A light soft gripper hangs from a laboratory boss head made for 8 mm rod. Please design the rod between them; take the hub's washer seat as zero, up positive.

The printed hub has an 8.2 mm bore from 0 to its top at 22. In the bore are two keys, from 0 to 16, that stand 6.2 mm apart at the top and 6.0 at the foot. Below zero is a well 17 across and 12 deep for an M5 washer, 1 thick, and a lock nut 6.2 high, tightened to 1.5 N m. That preload must not rest on the plastic.

Air hoses and their tie take up the rod as far as 79 mm above the hub. The boss head needs 30 mm clear above that. Someone must be able to hold the rod while the nut is tightened. The load is the gripper with 90 g in it, indoors. Ten a year.

Bright 8 mm bar in stainless 304 fits the boss head as bought. The M5 stud is turned in a first set-up and the plain end in a second; then the flats are milled.

The shoulder lies at zero, level with the hub's seat. The washer pulls up against steel there, and the hub is only trapped between the washer and the ends of the flats. At 1.5 N m the preload is about 1.5 / (0.2 x 0.005) = 1,500 N. In the 3.8 mm thread relief that makes 132 MPa. With half the torque twisting the stud it comes to about 180 MPa, still below the 205 MPa at which soft 304 yields.

Two flats, 6 mm across and 16 long, match the keys and stop the gripper turning. The same flats at the top take a spanner, and give the boss head's screw a flat to bear on.

The rod stands 115 mm above the hub, which leaves 36 mm above the hoses' tie. The stud is 10 mm long: washer and nut use 7.2, and its end stays inside the well.

CAD program (build123d, mm):

```python
"""Rod. z = 0 at the shoulder that the washer seats on."""

from build123d import *

EDGE = 0.3
HUB_H = 34
ROD_D, ROD_CHAMFER = 8, 0.8
ROD_FREE = 115
ROD_AF, FLAT_L = 6, 16  # two flats at each end: the lower key it in the hub, the upper take a spanner and the stand's screw
ROD_THREAD = 5
ROD_STUD_L = 10
RELIEF_D, RELIEF_L = 3.8, 1.5
WELL_H = 12
LOW = (Align.CENTER, Align.CENTER, Align.MIN)
ROD_SEAT = HUB_H - WELL_H

top, stud = ROD_SEAT + ROD_FREE, ROD_THREAD / 2
with BuildPart() as rod:
    with BuildSketch(Plane.XZ):
        Polygon((0, -ROD_STUD_L), (stud - ROD_CHAMFER, -ROD_STUD_L), (stud, ROD_CHAMFER - ROD_STUD_L), (stud, -RELIEF_L), (RELIEF_D / 2, -RELIEF_L),
                (RELIEF_D / 2, 0), (ROD_D / 2 - EDGE, 0), (ROD_D / 2, EDGE), (ROD_D / 2, top - ROD_CHAMFER), (ROD_D / 2 - ROD_CHAMFER, top), (0, top), align=None)
    revolve(axis=Axis.Z)
    with Locations(*[(0, side * (ROD_AF + ROD_D) / 2, z) for side in (-1, 1) for z in (0, top - FLAT_L)]):
        Box(ROD_D, ROD_D, FLAT_L, align=LOW, mode=Mode.SUBTRACT)

result = rod.part
```
